A scanner's 3 m tower stands on a carriage plate that runs on four bearing blocks. Any bending of the plate is magnified at the tower's top, so two ribs are to stiffen it.

- Datum: the plate's centre and top face. The plate is 940 mm long, 440 mm wide and 28 mm thick, with a raised edge strip 3 mm high.
- Bearing blocks are centred 390 mm behind the middle and 410 mm ahead of it.
- The tower's 4.4 kN acts 195 mm inside one pair of blocks.
- The plate's middle 380 mm is milled from above once the ribs are on.
- An arm crosses 111 mm above the edge strips.
- Ten ribs a year, indoors.

A flat plate is a poor beam, so the ribs stand on edge along both sides and make it a channel. Each is 12 mm S235, laser cut, 80 mm high and 920 mm long. That leaves 10 mm at each end of the plate for the weld, and 31 mm under the crossing arm.

With both ribs the section's second moment of area is about 7.2 × 10⁶ mm⁴, against 0.8 × 10⁶ for the plate alone, so it bends about a ninth as much. The tower's load gives 650 N·m and only 8 MPa at the ribs' top edge.

Over the last 120 mm the height falls to 25 mm. These ends lie over the bearing blocks, where the bending dies away. A thickness of 12 mm fits on the edge strip and leaves the milled lane free.

The model, in CadQuery:

```python
"""Carriage rib, drawn lying flat: the origin is the middle of its foot, x runs along the plate, y is the height above the edge strip and z the thickness."""

import cadquery as cq

CARRIAGE_RIB = (920, 80, 12)

length, height, t = CARRIAGE_RIB
side = [(length / 2, 0), (length / 2, 25), (length / 2 - 120, height)]

result = (
    cq.Workplane("XY")
    .polyline(side + [(-x, y) for x, y in side[::-1]])
    .close()
    .extrude(t)
)
```
